The column of a ball launcher is an aluminium tube, 57 mm outside with a 1.5 mm wall, that must stand firmly in a sheet steel cabinet. Two identical pieces, one on each side of the tube, hold it there.

Datum: the tube's axis, with z = 0 at the underside of the cabinet's top.
- The tube ends at z = -23.5 mm on a plastic duct, which mustn't take the column's bending.
- The top is 1.5 mm steel with four 6 mm holes for M5 screws, at x ±27, y ±23 mm.
- An upright steel plate faces the tube at y = 32 mm. It has two M5 nuts at x ±35, z = -10 mm.
- Bending moment on the tube: 21 N m, in any direction.
- Used indoors, and moved often.
- 4,000 pieces a year.

The pieces must grip a thin tube without crushing it and pass 21 N m into two sheets. I saw 84 mm lengths from 30 x 20 mm aluminium bar, a stock size, and mill the seat, so no casting tool is needed.

Each half starts 2 mm from the tube's axis. The 4 mm gap between the halves lets two M5 bolts draw them onto the tube before they touch. Over 20 mm of height the peak pressure is 6 x 21,000 / (57 x 20²) = 5.5 MPa, which is low for aluminium.

The back is flat, 32 mm from the axis, so that one half lies against the plate. It leaves 3.5 mm of metal behind the tube. The bolt holes are 6 mm for M5, so the tube can find its place before everything is tightened.

Two M5 threads, 10 mm deep, take the screws from the top. With 46 mm between the rows, each screw sees about 21 / (2 x 0.046) = 228 N when the tube is bent towards the plate or away from it. Bent along the plate, where the screws are 54 mm apart, it is 21 / (2 x 0.054) = 194 N. Bent cornerwise, the worst screw sees √(228² + 194²), about 300 N, which is still little for an M5 thread.

The part in CadQuery (millimetres):

```python
"""Mast clamp. One of two halves that grip the lower tube, and are screwed to the cabinet's top and the upright plate; z from the clamp's own top, which lies against the underside of the cabinet's top."""

import cadquery as cq

LOWER_TUBE = 57
MAST_CLAMP, MAST_GAP, MAST_BOLT_X, MAST_BOLT_HOLE, MAST_SCREW_AT = (84, 30, 20), 4, 35, 6, (27, 23)


def blind_hole(d, depth):
    """What a drill leaves under z = 0: full size to that depth, then its point."""
    return (
        cq.Workplane("XZ")
        .polyline([(0, 0), (d / 2, 0), (d / 2, -depth), (0, -depth - 0.3 * d)])
        .close()
        .revolve(360, (0, 0, 0), (0, 1, 0))
    )


MAST_BOLTS = [(s * MAST_BOLT_X, 0) for s in (-1, 1)]
MAST_SCREWS = [(s * MAST_SCREW_AT[0], MAST_SCREW_AT[1]) for s in (-1, 1)]
MAST_TAP, MAST_DRILL = 10, 14

length, width, height = MAST_CLAMP
tube = cq.Workplane("XY").circle(LOWER_TUBE / 2).extrude(-height)
bolts = (
    cq.Workplane("XZ", origin=(0, 0, -height / 2))
    .pushPoints(MAST_BOLTS)
    .circle(MAST_BOLT_HOLE / 2)
    .extrude(MAST_GAP + 2 * width, both=True)
)
taps = cq.Workplane("XY").pushPoints(MAST_SCREWS).circle(5 / 2).extrude(-MAST_TAP)

clamp = (
    cq.Workplane("XY", origin=(0, MAST_GAP / 2, -height))
    .box(length, width, height, centered=(True, False, False))
    .cut(tube)
    .cut(bolts)
)
for x, y in MAST_SCREWS:
    clamp = clamp.cut(blind_hole(4.2, MAST_DRILL).translate((x, y, 0)))
clamp = clamp.cut(taps)

result = clamp
```
